Design the piece that joins a bionic thumb to its swing shaft. Origin on the shaft's axis at the wrist face, z up, thumb toward −y.

- **Shaft:** 4.97 mm, with flats at y = ±1.75 below z = 28.8 and above 42.4, and 2.1 mm cross holes along y at z = 26.25 and 44.4. It is already in its gear housing.
- **Housing:** radius 11.8 about the shaft, z = 29 to 42.2, with a worm box beside it that comes within 5.8 mm of the shaft's axis and rises to z = 43.3; bush ends reach 28.85 and 42.35. You swing 90° round it, in an opening from z = 23.2 to 48.6.
- **Thumb's carrier:** a 2.4 mm plate lying on the plane x = −6.7. At (y, z) it has 2.02 mm dowel holes at (−19.35, 35.7) and (−23.1, 32.85), and 2.2 mm screw holes at (−17, 37.55), (−25.45, 31) and (−17.95, 27.25). The last screw passes right through to a cover beyond.
- **Cover:** another M2 screw, from the −x side, needs a thread at (−15.1, 32.8). The cover's boss round this screw is 4.4 mm across and lands on you at x = −4.5.

The thumb's 12 N puts 1.35 N m into the carrier's joint; the swing drive adds 1.3 N m about z. 200 a year.

The bracket has to reach round a closed housing, so it is a fork whose arms slide onto the shaft from the side. I mill it from 7075 plate: the arms are only 5.1 and 4 mm high, and this is the strong aluminium.

The fork is 9 mm thick. Its throat ends 12.6 mm from the axis, 0.8 mm off the housing, and the arms leave 0.05 mm to the bush ends. Each arm has a slot 5 mm wide with its floor at y = −1.75. The shaft's flat lies on it and takes the swing torque; an M2 screw through the shaft clamps it. Both slots are cut in one pass, so they are in line. The arms' ends are rounded to 4.5 mm, to turn in little room.

A raised pad brings the seat out to x = −6.7. Two 2 mm dowels, 4.7 mm apart, carry the joint's moment: 1,350 / 4.7 = 287 N each, or 91 MPa in shear. Three M2 threads take two carrier screws and the cover's, and a 2.2 mm hole lets the long screw through.

The model, in FreeCAD:

```python
"""Thumb bracket. Origin on the swing axis at the wrist face; the thumb points along -y."""

import math
import FreeCAD as App
import Part
from FreeCAD import Vector

LEAD_IN = 0.3
PIN = 2
DRIVE_W = 13.4
BEND_R = 59.3
BEND_Z = 73.3
BASE_LEAN = 34
CARRIER_T = 9
BASE_SCREWS = {"upper": (15.1, -53.3), "outer": (4.4, -54), "inner": (14, -58.3), "lower": (8.5, -61.3)}
CARRIER_PINS = ((12.1, -53.5), (7.4, -53.8))  # dowels that take the thumb's torque into the bracket
ARM_Z = (23.7, 28.8, 42.4, 46.4)
ARM_THROAT = 12.6
SWING_D = 5
SWING_FLATS = 3.5
ARM_SCREWS = ((ARM_Z[0] + ARM_Z[1]) / 2, (ARM_Z[2] + ARM_Z[3]) / 2)
THREADS = {1.6: (0.35, 1.8, 3, 1.6, 1.5), 2: (0.4, 2.2, 3.8, 2, 1.5), 3: (0.5, 3.4, 5.5, 3, 2.5), 4: (0.7, 4.5, 7, 4, 3), 8: (1, 9, 13, 8, 6)}
X, Y, Z = Vector(1, 0, 0), Vector(0, 1, 0), Vector(0, 0, 1)


def turned(point, angle):
    a = math.radians(angle)
    return (point[0] * math.cos(a) - point[1] * math.sin(a), point[0] * math.sin(a) + point[1] * math.cos(a))


def plus(a, b):
    return (a[0] + b[0], a[1] + b[1])


def outline(corners, x):
    """A face at x through corners (y, z) or (y, z, radius)."""
    points, runs = [Vector(x, c[0], c[1]) for c in corners], []
    for i, c in enumerate(corners):
        here = points[i]
        if len(c) < 3:
            runs.append((here,))
            continue
        back = (points[i - 1] - here).normalize()
        on = (points[(i + 1) % len(points)] - here).normalize()
        radius, half = c[2], back.getAngle(on) / 2
        reach = radius / math.tan(half)
        middle = (back + on).normalize() * (radius / math.sin(half) - radius)
        runs.append((here + back * reach, here + middle, here + on * reach))
    edges = []
    for run, following in zip(runs, runs[1:] + runs[:1]):
        if len(run) > 1:
            edges.append(Part.Arc(*run).toShape())
        if (run[-1] - following[0]).Length > 1e-6:
            edges.append(Part.LineSegment(run[-1], following[0]).toShape())
    return Part.Face(Part.Wire(edges))


def belt(wheels, x):
    """The face at x inside a belt that runs anticlockwise round wheels (y, z, radius); a negative radius presses it in."""
    spans = []
    for (y0, z0, r0), (y1, z1, r1) in zip(wheels, wheels[1:] + wheels[:1]):
        normal = math.atan2(z1 - z0, y1 - y0) - math.acos((r0 - r1) / math.hypot(y1 - y0, z1 - z0))
        spans.append(normal)

    def rim(wheel, a):
        return Vector(x, wheel[0] + wheel[2] * math.cos(a), wheel[1] + wheel[2] * math.sin(a))

    edges = []
    for i, wheel in enumerate(wheels):
        start, end = spans[i - 1], spans[i]
        sweep = (end - start) % math.tau if wheel[2] > 0 else -((start - end) % math.tau)
        edges.append(Part.Arc(rim(wheel, start), rim(wheel, start + sweep / 2), rim(wheel, end)).toShape())
        edges.append(Part.LineSegment(rim(wheel, end), rim(wheels[(i + 1) % len(wheels)], end)).toShape())
    return Part.Face(Part.Wire(edges))


def bore(at, along, d, depth, kind="drill", lead=0):
    """Revolves the half section (radius, z) of a hole."""
    r = d / 2
    section = [(0, -0.2), (r + lead, -0.2)]
    if lead:
        section += [(r + lead, 0), (r, lead)]
    section.append((r, depth))
    if kind == "tap":  # the pilot runs on under the thread
        pitch = THREADS[d][0]
        section += [(r - pitch / 2, depth), (r - pitch / 2, depth + 1.6 * pitch), (0, depth + 1.6 * pitch)]
    else:
        section.append((0, depth))
    points = [Vector(a, 0, b) for a, b in section]
    tool = Part.Face(Part.makePolygon(points + points[:1])).revolve(Vector(0, 0, 0), Z, 360)
    tool.Placement = App.Placement(Vector(*at), App.Rotation(Z, along))
    return tool


def on_bracket(at):
    return plus((-BEND_R, BEND_Z), turned(at, BASE_LEAN))


def carrier_seat(radius):
    """Where the carrier's plate and the bracket's pad meet: round three screws, and clear of the fourth"""
    return [(*BASE_SCREWS[name], r) for name, r in (("upper", radius), ("outer", radius), ("lower", radius), ("inner", -2.5))]


def bracket_holes():
    t = CARRIER_T / 2
    return [*(bore((0, -SWING_FLATS / 2, z), -Y, 2, 5.2, "tap", lead=0.1) for z in ARM_SCREWS),
            *(bore((t, *on_bracket(BASE_SCREWS[name])), -X, 2, t + DRIVE_W / 2, "tap") for name in ("upper", "outer")),
            *(bore((-DRIVE_W / 2, *on_bracket(at)), X, PIN, 4.2, "ream", lead=LEAD_IN) for at in CARRIER_PINS),
            bore((t, *on_bracket(BASE_SCREWS["inner"])), -X, 2, CARRIER_T, "tap"),
            bore((t, *on_bracket(BASE_SCREWS["lower"])), -X, 2.2, t + DRIVE_W / 2)]


t, (z0, z1, z2, z3) = CARRIER_T / 2, ARM_Z

fork = [(t, z0), (t, z1), (-ARM_THROAT, z1, 1.3), (-ARM_THROAT, z2, 1.3), (t, z2), (t, z3), (-14.6, z3, 1.5), (-17, 41.2, 2.2), (-21, 37.6, 4), (-30, 31.2, 2.6), (-22.2, 26.9, 4), (-17.4, z0 + 0.7, 4), (-13, z0)]
bracket = outline(fork, -t).extrude(X * (2 * t))

pad = belt([(*on_bracket((y, z)), r) for y, z, r in carrier_seat(1.9)], -DRIVE_W / 2)
bracket = bracket.fuse(pad.extrude(X * (DRIVE_W / 2 - t))).removeSplitter()

# round ends of the arms
corners = Part.makeBox(2 * t + 2, t + 1, z3 - z0, Vector(-t - 1, 0, z0))
corners = corners.cut(Part.makeCylinder(t, z3 - z0, Vector(0, 0, z0)))
bracket = bracket.cut(corners)

# the arms go on the shaft from the side, and are screwed to its flats
slot = Part.makeBox(SWING_D, SWING_FLATS / 2 + t + 1, z3 - z0, Vector(-SWING_D / 2, -SWING_FLATS / 2, z0))
bracket = bracket.cut(slot)

for hole in bracket_holes():
    bracket = bracket.cut(hole)

result = bracket.removeSplitter()
Part.show(result)
```
